Design the body of a cable clamp for a 630 A AC switch. It encloses a copper tongue 36 mm wide and 4 mm thick, and a bare conductor of up to 300 mm² lying on it. An M12 screw from the front presses the conductor down through a pad 3 mm thick and 36 mm wide; with the screw backed off, 24 mm must be free between tongue and pad. At 20 N m the screw pushes with about 8.3 kN. The pad is riveted to the screw's tip after the screw is in place, so a spindle must reach it from behind. A plastic pocket, 53 x 30.6 mm at its mouth, its bottom 10.3 mm behind the tongue's underside, stops the clamp from turning. A cover plate lies 62.5 mm in front of that underside. Only one phase passes through. Yearly need: 120,000, six to a switch.

A closed ring lets the clamp force run round metal alone. Steel would heat magnetically round a single phase, so I choose aluminium 6061-T6. The section is constant, which suits an extrusion sawn into 30 mm lengths, then drilled, tapped and tinned.

The opening is 37 x 31 mm: tongue, 24 mm of cable room and the pad. The sides are 7.7 mm thick and carry 8,300 / (2 x 7.7 x 30) = 18 MPa in tension. The ring's stiff corners bend them too. With a narrow cable at the middle, and 44.7 mm between the sides' centre lines, the moment is at most 8,300 x 44.7 / 8 = 46,400 N mm; over 30 x 7.7² / 6 = 296 mm³ that adds up to 156 MPa. The sum, 174 MPa, is still below yield. The roof is 19 mm thick, mainly for thread length in the softer metal. As a simple beam over 37 mm, with the screw hole taken out, it bends at about 71 MPa.

The floor is 10 mm thick. A 10.2 mm hole through it lets in the riveting spindle. A load spread across it gives about 116 MPa; a narrow cable at the middle gives up to 233 MPa, just under a yield of about 240, so that case needs a test. Outside, the frame is 52.4 mm wide and sits in the pocket with 0.3 mm a side at the mouth.

The model, in CadQuery:

```python
"""Terminal frame.

z runs forward from the frame's rear face, which lies 10 mm behind the tongue's underside; y runs along the tongue.
STRAP_Z, STRAP_TOP, PAD_Z, ROOF_Z and FRAME_Z are heights above the plate that the switch is mounted on.
"""

import cadquery as cq

STRAP_T = 4
TONGUE_W = 36
STRAP_Z = 29
STRAP_TOP = STRAP_Z + STRAP_T
CABLE_ROOM = 24
PAD_T = 3
PAD_Z = STRAP_TOP + CABLE_ROOM
FRAME_L, FRAME_SIDE, FRAME_FLOOR, FRAME_ROOF, FRAME_IN = 30, 7.7, 10, 19, TONGUE_W + 1
FRAME_Z = STRAP_Z - FRAME_FLOOR
ROOF_Z = PAD_Z + PAD_T
FRAME_H = ROOF_Z + FRAME_ROOF - FRAME_Z
CLAMP_D = 12
TAP_DRILL = 10.2

window = (
    cq.Workplane("XY", origin=(0, 0, (STRAP_Z + ROOF_Z) / 2 - FRAME_Z))
    .box(FRAME_IN, FRAME_L, ROOF_Z - STRAP_Z)
    .edges("|Y")
    .fillet(0.5)
)

# Aluminium, because a steel ring round one phase would heat at 630 A
frame = (
    cq.Workplane("XY")
    .box(FRAME_IN + 2 * FRAME_SIDE, FRAME_L, FRAME_H, centered=(True, True, False))
    .edges("|Y and >Z")
    .chamfer(12)
    .edges("|Y")
    .fillet(2)
    .cut(window)
    .faces(">Z")
    .workplane(origin=(0, 0, FRAME_H))
    .hole(CLAMP_D, FRAME_ROOF)
    .faces(">Z")
    .workplane(origin=(0, 0, FRAME_H))
    .hole(TAP_DRILL)  # through the floor, for the spindle that rivets the pad on
)

result = frame
```
